This panel closes the back of the right-hand cubicle, which is 800 mm wide and 2,200 high. Behind it is a service aisle; in front of it are live busbars. It comes off only for work on the bus joints.

It lies on the two rear posts, which have M5 threads 20 and 780 mm from the cubicle's left side, at 150, 1,100 and 2,050 mm above the floor. Cross rails inside end 4 mm before the panel's seat. Sills cover the lowest 40 mm and the top 42 mm of the opening. The next cubicle's panel follows directly at the left.

The cubicle is cooled by natural draught, without fans, so air must pass low and high. Protection is IP30: a 2.5 mm wire must not enter. The panel carries nothing but a hand's push, but the line-up has a weight limit, so keep it light. Quantity: 200 a year.

Nearly 1.75 m² of sheet with no load but a push asks for stiffness at low weight. The panel is 1.52 mm steel, 796 x 2,196 mm. At 2.28 mm it would weigh 10 kg more: 0.76 x 7.85 x 1.75.

Six beads, 300 mm apart, stiffen it across its width. They are pressed 4 mm inward, which is the room before the rails, and leave the outside without ridges.

Two rows of 61 slots, each 2.4 x 68 mm, let air pass. Their width keeps out the 2.5 mm wire. Each row opens 61 x 2.4 x 68 = about 10,000 mm². The rows are centred 120 mm from the cubicle's bottom and top, clear of the sills.

Slots, beads and six 5.5 mm screw holes are all made on a punching machine with small standard tools, since 200 a year don't pay for a die of this size. Powder coating protects the sheet.

The model, in CadQuery:

```python
"""Rear panel."""

import cadquery as cq

WIDTH = 800
HEIGHT = 2200
MIDDLE = WIDTH / 2
PANEL_T = 1.52
SCREW_HOLE = 5.5
POST_W = 40
LOW_VENT_Z, HIGH_VENT_Z = 120, HEIGHT - 120
REAR_PANELS = {  # bottom and top, heights of the screws and of the vents
    "Rear panel": ((2, HEIGHT - 2), (150, 1100, 2050), (LOW_VENT_Z, HIGH_VENT_Z)),
    "Supply cover": ((2, 717), (150, 670), (LOW_VENT_Z,)),
    "Incomer rear panel": ((719, HEIGHT - 2), (760, 1400, 2050), (790, HIGH_VENT_Z)),
    "Cable cover": ((2, 395), (150, 350), (LOW_VENT_Z,)),
    "Feeder rear panel": ((397, HEIGHT - 2), (440, 1100, 2050), (HIGH_VENT_Z,)),
}
BEAD_L, BEAD_W, BEAD_H, BEAD_CORNER = 660, 12, 4, 4  # stiffening beads
REAR_BEAD_ZS = range(300, 1900, 300)
SLOT_W = 2.4
SLOT_L = 68
SLOT_PITCH = 11
SLOTS = 61
SLOT_XS = [MIDDLE + (k - SLOTS // 2) * SLOT_PITCH for k in range(SLOTS)]


def rear_screws(name):
    return [(x, z) for x in (POST_W / 2, WIDTH - POST_W / 2) for z in REAR_PANELS[name][1]]


def on_panel(name, heights):
    return [z for z in heights if REAR_PANELS[name][0][0] < z < REAR_PANELS[name][0][1]]


name = "Rear panel"
bottom, top = REAR_PANELS[name][0]

panel = (
    cq.Workplane("XZ")
    .moveTo(MIDDLE, (bottom + top) / 2)
    .rect(WIDTH - 4, top - bottom)
    .extrude(-PANEL_T)
    .pushPoints(rear_screws(name))
    .circle(SCREW_HOLE / 2)
    .cutBlind(-PANEL_T)
    .pushPoints([(x, z) for x in SLOT_XS for z in REAR_PANELS[name][2]])
    .rect(SLOT_W, SLOT_L)
    .cutBlind(-PANEL_T)
)

# Long beads pressed into the sheet; they stand out from its face toward -Y.
foot = (
    cq.Sketch()
    .rect(BEAD_L + 2 * BEAD_H, BEAD_W + 2 * BEAD_H)
    .vertices()
    .fillet(BEAD_CORNER + BEAD_H)
)
bead = cq.Workplane("XZ").placeSketch(foot).extrude(BEAD_H, taper=45)

for z in on_panel(name, REAR_BEAD_ZS):
    panel = panel.union(bead.translate((MIDDLE, 0, z)))
    panel = panel.cut(bead.translate((MIDDLE, PANEL_T, z)))

result = panel
```
